A small gearmotor, 12 mm wide, lies in a channel of a printed body and hangs on its own output bearing, so it must be kept from rattling without being held rigidly. Its flat top stands 2.6 mm above the body's seating face, and a foam pad, 7 x 7 x 1.5 mm, goes between it and this part and should be pressed by about 30%. A like pad under the motor, pressed as much, holds it up against this one. The seating face has M2 threaded inserts, 3 mm deep, 9.3 mm either side of the motor's centreline; a tray lies 11.2 mm above that face, and the motor's can is 15 mm long. A rib of the body stands 4.3 mm from the line through the two inserts, toward the motor's tail, and at the front motors the body's end wall stands 12 mm from the centreline. The channel takes the motor's torque, so only the foam's pressure and the shocks of a 9.4 g motor arrive here. Twenty are needed a year.

This is a small bridge with almost no load, and twenty a year suit nylon powder printing, which needs no tool or supports.

The pad decides the inside height. The bridge's underside lies 3.65 mm above the seat, so 1.05 mm is left over the motor, and the 1.5 mm pad is squeezed by 0.45 mm. The legs stand on the body, so tightening the screws cannot squeeze it further.

The opening is 12.5 mm wide, which leaves 0.25 mm on each side of the motor. Outside, the bridge is 23 x 8 mm and 7 mm high. With an M2 x 10 screw that leaves 3 mm of thread, just the depth of the insert, and the screw's head still clears the tray by 2.2 mm. The bridge itself clears the rib by 0.3 mm and the end wall by 0.5 mm.

The model, in CadQuery:

```python
"""Motor clamp."""

import cadquery as cq

TYRE_D = 38
AXLE_Z = TYRE_D / 2
M2_CLEAR = 2.4
MOTOR_W = 12
MOTOR_H = 10
MOTOR_PLAY = 0.25
CRADLE_Z = 21.4
CLAMP_L = 23
CLAMP_W = 8
CLAMP_Z = 28.4
CLAMP_SCREW_X = 9.3
MOTOR_PAD, MOTOR_PAD_SQUEEZE = (7, 7, 1.5), 0.45  # the clamp seats on the body and presses both pads, over and under the motor, 30%
UPPER_PAD_Z = AXLE_Z + MOTOR_H / 2 - MOTOR_PAD_SQUEEZE

clamp = (
    cq.Workplane("XY")
    .rect(CLAMP_L, CLAMP_W)
    .extrude(CLAMP_Z - CRADLE_Z)
    .edges("|Z")
    .fillet(1.5)
)
screw_holes = (
    cq.Workplane("XY")
    .pushPoints([(-CLAMP_SCREW_X, 0), (CLAMP_SCREW_X, 0)])
    .circle(M2_CLEAR / 2)
    .extrude(CLAMP_Z - CRADLE_Z)
)
motor_slot = cq.Workplane("XY").box(
    MOTOR_W + 2 * MOTOR_PLAY,
    CLAMP_W,
    UPPER_PAD_Z + MOTOR_PAD[2] - CRADLE_Z,
    centered=(True, True, False),
)

result = clamp.cut(screw_holes).cut(motor_slot)
```
